Each of the six solenoid valves on a leak detector has a coil that slides over its guide tube. The coil needs a housing that guards it and leads the magnetic flux round its outside, from a steel lid at the top to the steel bonnet below.

Zero is the top of the bonnet's boss, 30 mm across.
- A weld lip, 17 mm wide, stands 1.5 mm up from the boss, round the 15 mm guide tube.
- Bobbin: 28.6 mm across, 34 mm high, its top level with the lid's underside. There a tab 8 mm wide reaches out to 23.5 mm from the axis, with solder pins 3.4 mm down from the top.
- Lid: 32 mm across, pulled down by a nut on the core, whose shoulder is at 39.7 mm. Lid and housing must be clamped tight.

The armature is 13.8 mm thick. The bonnet's screws, 19.8 mm from the axis, should stay within reach of a key. The next valve is 42 mm away, centre to centre. Dry fan air. 3,600 a year.

The housing is part of the magnet, so its steel section matters more than its strength. I turn a cup from free-cutting steel and zinc plate it.

Outside it is 32 mm and inside 29 mm. The wall's section is π/4 × (32² − 29²) = 144 mm², about the armature's 150 mm², so it carries the flux without choking it. At 32 mm it also stays 3.8 mm from the centres of the bonnet's screws, and a key still reaches them.

The cup is 40 mm high, 0.3 mm more than the core's shoulder. The nut therefore clamps lid, cup and bonnet together and leaves no air gap between them, as long as the bobbin stays below the rim. So the bore is 34.3 mm deep, over a floor of 5.7 mm: in a bore of exactly 34 mm, a bobbin that is 0.1 mm too tall would hold the lid off the rim by as much.

The floor has a 15.2 mm hole for the guide tube and a recess underneath, 20 x 2.5 mm, that clears the weld. A notch in the rim, 8.6 mm wide and 4 mm deep, lets the tab out and clears its pins by 0.3 mm when the bobbin sits on the floor.

CAD program (build123d, mm):

```python
"""Coil can. It stands on the bonnet's boss, whose top is at z = 10 here."""

from build123d import *

BOSS_Z = 10
GUIDE_D = 15
COIL_D, COIL_BORE, COIL_Z, COIL_RECESS, COIL_LID_T, COIL_PLAY = 32, 29, (16, 50), (20, 2.5), 4, 0.2
COIL_TAB = (8, 23.5)
COIL_NOTCH = COIL_TAB[0] + 0.6
BOBBIN_ROOM = 0.3  # keeps a bobbin that is slightly too tall below the rim
X = (1, 0, 0)
Y = (0, 1, 0)
Z = (0, 0, 1)
ORIGIN = (0, 0, 0)
CUT = Mode.SUBTRACT


def seat(at=ORIGIN, way=Z, x=None):
    """The place whose z runs along way."""
    return Location(Plane(at, x_dir=x or (Y if abs(Vector(way).X) > 0.9 else X), z_dir=way))


def outline(points):
    """A face through corners (u, v) or (u, v, radius)."""
    with BuildSketch(mode=Mode.PRIVATE) as sketch:
        flat = [p[:2] for p in points]
        turn = sum(a[0] * b[1] - a[1] * b[0] for a, b in zip(flat, flat[1:] + flat[:1]))
        Polygon(*(flat if turn > 0 else flat[::-1]), align=None)
        for u, v, r in (p for p in points if len(p) > 2 and p[2]):
            fillet(sketch.vertices().sort_by_distance((u, v, 0))[0], r)
    return sketch.sketch


def prism(face, start, end, along=Z, mode=Mode.ADD):
    """Extrudes a sketch between two places on an axis; its u, v are x, y (along Z), x, z (along Y) or y, z (along X)."""
    plane = {Z: Plane.XY.offset(start), Y: Plane.XZ.offset(-start), X: Plane.YZ.offset(start)}[along]
    extrude(plane * face, amount=end - start, dir=along, mode=mode)


def oblong(u0, u1, v0, v1, r=0):
    with BuildSketch(mode=Mode.PRIVATE) as sketch, Locations(((u0 + u1) / 2, (v0 + v1) / 2)):
        RectangleRounded(abs(u1 - u0), abs(v1 - v0), r) if r else Rectangle(abs(u1 - u0), abs(v1 - v0))
    return sketch.sketch


def block(x0, x1, y0, y1, z0, z1, mode=Mode.ADD):
    prism(oblong(x0, x1, y0, y1), z0, z1, mode=mode)


def rod(d, places, way, length, mode=Mode.ADD):
    with Locations(*[seat(at, way) for at in places]):
        Cylinder(d / 2, length, align=(Align.CENTER, Align.CENTER, Align.MIN), mode=mode)


def disc(d, z0, z1, mode=Mode.ADD):
    rod(d, [(0, 0, z0)], Z, z1 - z0, mode)


def turned(points, mode=Mode.ADD, at=ORIGIN):
    """Revolves corners (radius, z) about the upright axis through at."""
    revolve(Pos(at) * (Plane.XZ * outline(points)), Axis(at, Z), mode=mode)


def ring(bore, d, z0, z1, mode=Mode.ADD):
    turned([(bore / 2, z0), (d / 2, z0), (d / 2, z1), (bore / 2, z1)], mode)


with BuildPart() as p:
    ring(GUIDE_D + COIL_PLAY, COIL_D, BOSS_Z, COIL_Z[1])
    disc(COIL_BORE, COIL_Z[0] - BOBBIN_ROOM, COIL_Z[1], CUT)
    disc(COIL_RECESS[0], BOSS_Z, BOSS_Z + COIL_RECESS[1], CUT)  # clears the weld
    block(0, COIL_D, -COIL_NOTCH / 2, COIL_NOTCH / 2, COIL_Z[1] - COIL_LID_T, COIL_Z[1], CUT)

result = p.part
```
